- Turns a link's pull into torque on the shaft of one crawler leg.
- Datum: the shaft's axis, and the leg's middle plane.
- Shaft: hexagon, 20 mm across flats, 16 mm long, centred on the plane.
- Link: 8 mm thick, centred on the plane, joined by an 8 x 16 mm pin 70 mm from the shaft. Its eye has a radius of 7.5 mm. The pin stays fixed in the crank.
- Room: a slot 20 mm wide, and a radius of 16 mm round the shaft on the outer side. The shaft's two bushes, 23 mm across, stand into the slot and end 8.2 mm from the middle plane.
- A fixed 8 mm pin crosses the slot 62 mm from the shaft. At the end of the 54 degree swing it stands 12.5 degrees from the crank's centre line.
- Torque: 136 N m at full air pressure, three times that if two legs take the whole pull.
- Grease and some dust; 120 a year.

Torque through a hexagon and a narrow fork call for steel, so the crank is milled from quenched and tempered 42CrMo4 and its hexagon is broached. Nickel plating keeps rust off.

The body is 16 mm thick, which leaves 2 mm on each side in the slot, but only 0.2 mm to each of the shaft's bushes. It tapers from a 15 mm radius at the shaft to 7.5 mm at the pin, as the bending moment does. About 3.5 mm of steel remain outside the hexagon's corners.

The 8.4 mm fork gap gives the link 0.2 mm on each side and leaves two 3.8 mm cheeks. The pin's bore is 0.02 mm under size, so the pin is pressed in and turns only in the link.

With a straight flank, the crank would pass the fixed pin by only about 0.8 mm at full swing. A hollow of 7 mm radius opens this to about 2 mm and takes just 1.5 mm off the crank's edge.

CAD program (FreeCAD, mm):

```python
"""Crank."""

import FreeCAD as App
import Part
from FreeCAD import Vector
from math import asin, cos, degrees, radians, sin

LEAD = 0.5  # lead-in of seats and pin holes
CRANK_L = 70
FORK_T = 16
FORK_GAP = 8.4
EYE_R = 7.5
PIN_D = 8
CRANK_BOSS_R, CRANK_SLOT = 15, 18
CRANK_RELIEF_AT, CRANK_RELIEF_R = (14, 61), 7
SHAFT_HEX = 20


def polar(r, angle):
    return r * cos(radians(angle)), r * sin(radians(angle))


def seat(shape, top, d, depth, lead=LEAD):
    """A hole with a lead-in, down from top."""
    hole = Part.makeCylinder(d / 2, depth, top - Vector(0, 0, depth))
    cone = Part.makeCone(d / 2, d / 2 + lead, lead, top - Vector(0, 0, lead))
    return shape.cut(hole).cut(cone)


lean = degrees(asin((CRANK_BOSS_R - EYE_R) / CRANK_L))
(x0, y0), (x1, y1) = polar(CRANK_BOSS_R, lean), polar(EYE_R, lean)
z = -FORK_T / 2
a, b = Vector(-x0, y0, z), Vector(x0, y0, z)
c, d = Vector(x1, CRANK_L + y1, z), Vector(-x1, CRANK_L + y1, z)
outline = Part.Wire([
    Part.Arc(a, Vector(0, -CRANK_BOSS_R, z), b).toShape(),
    Part.LineSegment(b, c).toShape(),
    Part.Arc(c, Vector(0, CRANK_L + EYE_R, z), d).toShape(),
    Part.LineSegment(d, a).toShape(),
])
crank = Part.Face(outline).extrude(Vector(0, 0, FORK_T))

# clear of the fixed pin at the end of the swing
crank = crank.cut(Part.makeCylinder(CRANK_RELIEF_R, FORK_T, Vector(*CRANK_RELIEF_AT, z)))

x, r = -CRANK_BOSS_R, FORK_GAP / 2
low, high = CRANK_L - CRANK_SLOT, CRANK_L + CRANK_SLOT
a, b = Vector(x, low + r, -r), Vector(x, high - r, -r)
c, d = Vector(x, high - r, r), Vector(x, low + r, r)
slot = Part.Wire([
    Part.LineSegment(a, b).toShape(),
    Part.Arc(b, Vector(x, high, 0), c).toShape(),
    Part.LineSegment(c, d).toShape(),
    Part.Arc(d, Vector(x, low, 0), a).toShape(),
])
crank = crank.cut(Part.Face(slot).extrude(Vector(2 * CRANK_BOSS_R, 0, 0)))

corner_r = SHAFT_HEX / 2 / cos(radians(30))
corners = [Vector(*polar(corner_r, 60 * i), -FORK_T) for i in range(6)]
shaft_hex = Part.Face(Part.makePolygon(corners + corners[:1]))
crank = crank.cut(shaft_hex.extrude(Vector(0, 0, 2 * FORK_T)))

crank = seat(crank, Vector(0, CRANK_L, FORK_T / 2), PIN_D - 0.02, FORK_T)

result = crank
Part.show(result)
```
